Between forearm and hand, a prosthetic wrist bends 75° toward the palm and 45° back, and its gap must stay closed to dust and splashes without hindering the wearer, who sets it by hand. Measured from the hinge, the forearm side offers an oval flange of 56 x 40 mm, 1.2 mm thick, with its rear face at -29 mm and a smaller oval of 52.6 x 36.6 mm behind it; the forearm's fixed face, past which the wrist turns, lies at -33 mm. The hand's soft silicone skin ends in a neck of about 64 x 42 mm from +8 to +11 mm, where a bonded joint is possible, and the palm behind it is about 68 x 45 mm outside; both are centred about 2.4 mm toward the thumb. Three push buttons lie in the gap and are pressed through its cover: one on each side at -24.8 mm, reaching 28 mm from the middle, and one on the hinge's axis, reaching 31 mm toward the thumb. The forearm end must be removable without tools, and 250 are used each year.

At 75° the skin on the back of the wrist, 22.8 mm from the hinge, must lengthen by 22.8 x 1.31 = 30 mm. A plain sleeve would have to nearly double its free length, so I fold it. Five ribs at 4.8 mm pitch are 3.2 mm deep on palm and back but only 1 mm at the sides, which hardly change length. Unfolding yields about 14 mm, and the silicone stretches by roughly 30 % for the rest.

The wall is 1.8 mm, the same as a durable hand skin, but only where it runs straight. Measured square to the skin, the ribs' steep flanks on palm and back are about 1.1 mm thick or less, and the last flank, from +7 to +7.9 mm, has only 0.9 mm to rise in. From a groove 3.2 mm deep it would be only 1.8 x 0.9 / 3.32 = 0.5 mm thick, stretch most and tear first. So the last groove, at +7 mm, is only 1 mm deep on palm and back, like the first at -17 mm, and that flank is 1.8 x 0.9 / 1.35 = 1.2 mm thick. The hand end is a plain collar bonded over the skin's neck, in the same material.

At the forearm the cuff is moulded 0.4 mm a side smaller than the flange, so it grips by stretch. A lip reaches 1.4 mm inward behind the flange and keeps the bending wrist from pulling it off, yet fingers can peel it away. It is pressed between two mould halves round a core and stripped off that core.

CAD program (CadQuery, mm):

```python
"""Wrist bellows."""

import math
import cadquery as cq

OVAL_END, OVAL_SIDE = (12, 16), (16, 36)  # centre and radius of the four arcs of the 56 x 40 flange
COUPLING_FACE = -29
FORK_FLANGE = 1.2
SHELL_WALL = 1.8
CUFF_LIP = 1.4
CUFF_END, RIB_START, RIB_PITCH, RIBS, PALM_START = -32.7, -17, 4.8, 5, 11
RIB_DEPTH, RIB_GATHER = 1, 2.2  # at the sides, and how much deeper on palm and back, where the folds open as the wrist bends; the first and last groove stay shallow
CUFF, WRIST_TOP = (-30.5, 31.5, 22.8), (-31.7, 36.7, 22.8)  # y from, y to, half height


def polar(r, angle, centre=(0, 0)):
    x, y = centre
    return x + r * math.cos(math.radians(angle)), y + r * math.sin(math.radians(angle))


def oval(x, grow=0.0):
    """The flange's oval, of four arcs."""
    (end, small), (side, large) = OVAL_END, OVAL_SIDE
    meet = math.degrees(math.atan2(side, end))
    arcs = [((end, 0), small, 0, meet), ((0, -side), large, 90, 90 - meet), ((-end, 0), small, 180, meet), ((0, side), large, 270, 90 - meet)]
    outline = cq.Workplane("YZ", origin=(x, 0, 0)).moveTo(*polar(small + grow, -meet, (end, 0)))
    for c, r, mid, half in arcs:
        outline = outline.threePointArc(polar(r + grow, mid, c), polar(r + grow, mid + half, c))
    return outline.close()


def wrist_section(x, inset, gather=0):
    along = min(max((x - RIB_START + 6) / (PALM_START - RIB_START + 6), 0), 1)
    y0, y1, half = (a + (b - a) * along for a, b in zip(CUFF, WRIST_TOP))
    return cq.Wire.makeEllipse(
        (y1 - y0) / 2 - inset,
        half - inset - gather,
        cq.Vector(x, (y0 + y1) / 2, 0),
        cq.Vector(1, 0, 0),
        cq.Vector(0, 1, 0),
    )


def wrist_loft(*stations):
    return cq.Solid.makeLoft([wrist_section(*station) for station in stations])


def bellows_body(wall=0.0):
    """Cuff, five ribs and a collar; with wall, the room inside."""
    last = RIB_START + RIBS * RIB_PITCH
    lip = COUPLING_FACE + FORK_FLANGE
    body = cq.Workplane(obj=wrist_loft((lip if wall else CUFF_END, wall), (RIB_START - 2, wall)))
    body = body.union(wrist_loft((RIB_START - 2, wall), (RIB_START - 0.8, wall + 0.3), (RIB_START, wall + RIB_DEPTH)))
    for k in range(RIBS):
        x = RIB_START + k * RIB_PITCH
        body = body.union(
            wrist_loft(
                (x, wall + RIB_DEPTH, RIB_GATHER * (k > 0)),
                (x + RIB_PITCH / 2, wall),
                (x + RIB_PITCH, wall + RIB_DEPTH, RIB_GATHER * (k < RIBS - 1)),
            )
        )
    body = body.union(wrist_loft((last, wall + RIB_DEPTH), (last + 0.9, wall)))  # so short a flank would be too thin beside a deep groove
    body = body.union(wrist_loft((last + 0.9, wall), (PALM_START, wall)))
    if wall:  # the cuff grips the forearm's flange, and a lip hooks behind it
        body = body.union(oval(COUPLING_FACE, -0.4).extrude(FORK_FLANGE))
        body = body.union(oval(CUFF_END, -CUFF_LIP).extrude(COUPLING_FACE - CUFF_END))
    return body


result = bellows_body().cut(bellows_body(SHELL_WALL))
```
